The roller brush of a floor robot needs soft blades that beat and sweep dirt toward a suction throat 68 mm wide at its middle; 60,000 rollers a year. They sit on an ABS core 22 mm in diameter and 156 mm long, with a wall of 3.6 mm near its ends. Four V-shaped rows of bristle tufts take the spaces between the blades, swinging from 26 degrees on one side of their mean lines, at the middle, to 23 degrees on the other, at the ends. The roller's axis is 19 mm above the floor. At 27 mm to each side of the middle, a 1 mm guard wire crosses below the roller, its top 16.8 mm from the axis. The roller turns one way at 1,300 rpm with 0.05 N m; a jam brings 0.2 N m, or 10 N at a blade's tip. Hair, grit and damp are normal.

Blades that flick dirt 1,300 times a minute must bend without tearing out, so I mould them in TPE over the core, with roots 1.7 mm deep in grooves. Four blades, 1.6 mm thick at the core and 152 mm long, reach 19.4 mm from the axis, 0.4 mm into the floor. Each is a V whose ends lead by 13 mm, which pushes dirt toward the throat and spreads each blade's touch over part of a turn. Where they pass the guard wires, the blades are notched down to 16 mm radius, 0.8 mm clear. Right there, two bands 5 mm wide run round the core, sunk flush. They tie the four blades together, so none can be pulled out whole, and let the melt flow from one to the next, so a single gate fills all. But the grooves have straight sides, and the last 47 mm of each blade lie beyond the bands. Only the bond to the core keeps these ends from peeling out, so the TPE must be a grade made to bond to ABS.

The part in build123d (millimetres):

```python
"""Vanes. z runs along the roller's axis, from the middle of its length; seen from +z, the roller turns clockwise."""

from functools import cache
from build123d import *

SIDES = (-1, 1)
DRAFT = 1.0
ROLLER_Z = 19
ROLLER_BITE = 0.4  # by which the floor bends vanes and tufts; it grows to 1 when the robot's tail sinks
ROLLER_R = ROLLER_Z + ROLLER_BITE
CORE_D = 22
CORE_L = 156
ROWS, VANE_T, VANE_L, VANE_SWEEP, VANE_ROOT_R, NOTCH_W, NOTCH_R = 4, 1.8, 76.5, 6.5, 9.3, 5, 16
WIRE_X = 27


def discs(d, *centres):
    with BuildSketch() as s:
        with Locations(*[c[:2] for c in centres or [(0, 0)]]):
            Circle(d / 2)
    return s.sketch


def ring(outside, inside, *centres):
    return discs(outside, *centres) - discs(inside, *centres)


def poly(*corners):
    """A polygon; a corner (x, y, r) is rounded."""
    with BuildSketch() as s:
        Polygon(*[c[:2] for c in corners], align=None)
        for x, y, r in (c for c in corners if len(c) > 2):
            fillet(s.vertices().sort_by_distance((x, y, 0))[0], r)
    return s.sketch


def prism(sketch, z0, z1, angle=DRAFT, at=Location()):
    """The sketch extruded from z0, where it has its size, to z1; it narrows by the draft angle."""
    way, solids = (0, 0, 1 if z1 > z0 else -1), []
    for face in sketch.faces():
        solid = Solid.extrude(face.moved(Pos(0, 0, z0)), (0, 0, z1 - z0))
        if angle:
            solid = solid.draft([f for f in solid.faces() if abs(f.normal_at().Z) < 0.5], Plane((0, 0, z0), z_dir=way), angle)
        solids.append(solid.moved(at))
    return solids[0] if len(solids) == 1 else Compound(solids)


ALONG_X = Plane.YZ.location  # a sketch's x and y are the part's y and z


def chevron(thickness, length=VANE_L):
    """A vane, seen from its tip."""
    line = [(VANE_SWEEP * (1 - 2 * abs(z) / VANE_L), z) for z in (-length, 0, length)]
    return poly(*[(y + thickness / 2, z) for y, z in line], *[(y - thickness / 2, z) for y, z in line[::-1]])


def vane_foot(row):
    return prism(chevron(VANE_T + 0.06), 3, CORE_D, 0, Rot(0, 0, row * 360 / ROWS) * ALONG_X)


def vane_bands():
    """They tie the vanes together round the core, in line with the guard's wires."""
    return [prism(discs(3 * CORE_D), way * WIRE_X - NOTCH_W / 2, way * WIRE_X + NOTCH_W / 2, 0) for way in SIDES]


def vane_roots(outside=CORE_D):
    """What lies in the grooves of the core."""
    first, second = vane_bands()
    return (first + [*map(vane_foot, range(ROWS)), second]) & prism(ring(outside, 2 * VANE_ROOT_R), -CORE_L, CORE_L, 0)


def vane_blade():
    notches = [prism(ring(3 * ROLLER_R, 2 * NOTCH_R), way * WIRE_X - NOTCH_W / 2 - 0.2, way * WIRE_X + NOTCH_W / 2 + 0.2, 0) for way in SIDES]
    return (prism(chevron(VANE_T, VANE_L - 0.3), 6, ROLLER_R + 1, DRAFT, ALONG_X) & prism(ring(2 * ROLLER_R, CORE_D - 1), -CORE_L, CORE_L, 0)) - notches


@cache
def make_vanes():  # moulded over the core in one piece
    with BuildPart() as p:
        add(vane_roots())
        add([vane_blade().rotate(Axis.Z, row * 360 / ROWS) for row in range(ROWS)])
    return p.part


result = make_vanes()
```
